Two brass battery studs, 37 mm apart, pass through 16.6 holes in an earthed steel panel 2 thick, and this part must insulate, seat and hold both from outside; a 6 mm insulating plate with the same holes backs the panel inside. Each stud has a hexagon 16 across flats, whose front face is to stand 14.5 before the panel and its rear shoulder, chamfered down to 15.5 across, 7.5, and behind that an M12 tail with a nut that pulls steadily with 1.1 kN. Installers tighten M8 cable nuts to 6 N m, the lugs must lie on brass, and joints get warm at 150 A. A year takes 600 pieces.

A steady pull of 1.1 kN on a warm joint makes a thermoplastic creep and the stud come loose. Glass-filled polyester (BMC) doesn't, and 600 a year justify a mould in which a weighed charge is hot-pressed.

Two lobes 42 across, joined at a waist, lie on the panel. On each stands a boss with a hexagonal pocket 6 deep, which takes the tightening torque. The boss ends 13.5 before the panel, 1 mm behind the hexagon's face, so the lug bears on brass only.

Behind, a spigot 16 across and 7.5 long goes through each panel hole and 5.5 on into the backing plate. No straight gap is left between stud and steel.

Walls have 1 degree of draft, the bosses 4. The mould parts at the face on the panel.

The part in CadQuery (millimetres):

```python
"""Terminal insulator. A solid thermoset, which doesn't creep under the stud's nut. Origin: on the panel's face, between the studs.
Its spigots pass the panel into the backing insulator."""

from math import cos, radians, sqrt, tan
import cadquery as cq

STUD_PITCH = 37
INSULATOR_D, INSULATOR_BASE, INSULATOR_WAIST, INSULATOR_EDGE = 42, 7, 6, 2.5
BOSS_D, BOSS_TOP, BOSS_DRAFT, BOSS_EDGE = 33, 13.5, 4, 4
SPIGOT_D = 16
SPIGOT_L = 7.5
SEAT_R = 0.3  # at the spigots' roots, within the play of the panel's holes, and in the pockets, where the hexagon's chamfer clears it
COLLAR_AF = 16
COLLAR_SEAT = 7.5
TAIL_D = 12
STUD_PLAY = 0.2
DRAFT, ROOT_R = 1, 0.8  # draft in degrees, and the radius at the bosses' roots


def twin_round(d):
    """Two rounds about a pair of studs, blended at the waist."""
    r, stud = d / 2, STUD_PITCH / 2
    reach = r + INSULATOR_WAIST
    height = sqrt(reach**2 - stud**2)  # of the waist arc's centre
    x, y = stud * INSULATOR_WAIST / reach, height * r / reach
    return (
        cq.Workplane("XY")
        .moveTo(x, -y)
        .threePointArc((stud + r, 0), (x, y))
        .threePointArc((0, height - INSULATOR_WAIST), (-x, y))
        .threePointArc((-stud - r, 0), (-x, -y))
        .threePointArc((0, INSULATOR_WAIST - height), (x, -y))
        .close()
    )


def insulator_hollows():
    """Round one stud: the pocket that keeps it from turning, and its bore.."""
    slope, bore, long = tan(radians(DRAFT)), TAIL_D / 2 + STUD_PLAY, COLLAR_SEAT + SPIGOT_L
    pocket = (
        cq.Workplane("XY", origin=(0, 0, BOSS_TOP))
        .polygon(6, (COLLAR_AF + 2 * STUD_PLAY) / cos(radians(30)))
        .extrude(COLLAR_SEAT - BOSS_TOP, taper=DRAFT)
        .edges("not >Z")
        .fillet(SEAT_R)
    )
    return pocket.union(
        cq.Workplane("XY", origin=(0, 0, -SPIGOT_L))
        .circle(bore + long * slope)
        .extrude(long, taper=DRAFT)
    )


def rounds(d):
    """Picks the circular edges of one diameter."""
    return lambda e: e.geomType() == "CIRCLE" and abs(e.radius() - d / 2) < 1e-4


boss = BOSS_TOP - INSULATOR_BASE
bosses = (
    cq.Workplane("XY", origin=(0, 0, INSULATOR_BASE))
    .rarray(STUD_PITCH, 1, 2, 1)
    .circle(BOSS_D / 2)
    .extrude(boss, taper=BOSS_DRAFT)
)
spigots = (
    cq.Workplane("XY")
    .rarray(STUD_PITCH, 1, 2, 1)
    .circle(SPIGOT_D / 2)
    .extrude(-SPIGOT_L, taper=DRAFT)
)
hollows = insulator_hollows()

result = (
    twin_round(INSULATOR_D)
    .extrude(INSULATOR_BASE, taper=DRAFT)
    .faces(">Z")
    .edges()
    .fillet(INSULATOR_EDGE)
    .union(bosses)
    .faces(">Z")
    .edges()
    .fillet(BOSS_EDGE)
    .edges()
    .filter(rounds(BOSS_D))
    .fillet(ROOT_R)
    .union(spigots)
    .edges()
    .filter(rounds(SPIGOT_D))
    .fillet(SEAT_R)
    .cut(hollows.translate((-STUD_PITCH / 2, 0, 0)))
    .cut(hollows.translate((STUD_PITCH / 2, 0, 0)))
)
```
